- A stage motor in a plate reader hangs through a hole in the deck that floors the dark measuring chamber. This part is the side wall of a light-tight cup under that hole; a flat sheet, cut to the same outline, closes the cup from below.
- Needed: 600 a year.
- Datum: centre of the hole on the deck's flat underside; x across, y back.
- The hole is 44 x 40 mm.
- Motor and bracket reach 4 mm below the underside, within x ±18 and y -18 to 18; the heads of the two lower motor screws, at x ±14, reach 2.85 mm below it and back to y 19.65. They must touch neither this part nor the closing sheet.
- Two M3 screw holes come through the deck at x ±26, y 14, with the screws ending flush. They should be covered too.
- No load beyond the cup's own weight. The chamber is at up to 50 °C, and the space below the deck is open to room light through a fan grille.

A cup could be moulded, but a frame with a flat sheet under it does the same job without a mould, which suits 600 a year. I cut the frame from black foam sheet on a steel-rule die. The foam beds against the deck, and there is no load that would call for anything stiffer.

The sheet is 6 mm thick. The bracket hangs 4 mm below the deck, so 2 mm remains between it and the closing sheet.

The window is 44 x 44 mm, which leaves the motor and bracket at least 4 mm all round, and the heads of the lower motor screws 2.35 mm at the back. A window of the same size as the deck's hole would leave those heads only 0.35 mm, and die-cut foam that is bonded on by hand can be further out than that. The front edge stands as far out as the back one, at y -22 and y 22, so the frame can be bonded on either way round. The frame is 8 mm wide at the front and back and 10 mm at the sides, making 64 x 60 mm overall. That width covers the two screw holes, whose centres lie 4 mm outside the window, and gives a broad face for bonding to the deck and the sheet.

The part in FreeCAD (millimetres):

```python
"""Light frame. The centre of the deck's hole is at x -150, y -90; the face at z 6 beds against the deck's underside."""

import FreeCAD as App
import Part
from FreeCAD import Vector


def grown(box, by): return box[0] - by, box[1] + by, box[2] - by, box[3] + by


Y_MOTOR_AT = (-150, -80)
MOTOR = (35, 28)
BRACKET_T = 8
MOTOR_ROOM = 22
MOTOR_WINDOW = (Y_MOTOR_AT[0] - MOTOR_ROOM, Y_MOTOR_AT[0] + MOTOR_ROOM, Y_MOTOR_AT[1] - MOTOR[1] - 2, Y_MOTOR_AT[1] + BRACKET_T + 2)
LIGHT_PAD, LIGHT_PAD_T = grown(MOTOR_WINDOW, 10), 6
# 2 mm longer than the deck's hole at the back, to clear the motor screws' heads, and at the front, to fit either way round
LIGHT_WINDOW = (MOTOR_WINDOW[0], MOTOR_WINDOW[1], MOTOR_WINDOW[2] - 2, MOTOR_WINDOW[3] + 2)


def block(x0, x1, y0, y1, z0, z1, r):
    """A box from z0 to z1 with its upright edges rounded."""
    box = Part.makeBox(x1 - x0, y1 - y0, z1 - z0, Vector(x0, y0, z0))
    upright = [e for e in box.Edges if abs(e.CenterOfMass.z - (z0 + z1) / 2) < 1e-6]
    return box.makeFillet(r, upright)


outline = LIGHT_PAD
t = LIGHT_PAD_T
windows = [LIGHT_WINDOW]

sheet = block(*outline, 0, t, r=4)
for window in windows:
    sheet = sheet.cut(block(*window, 0, t, r=2))

result = sheet
Part.show(result)
```
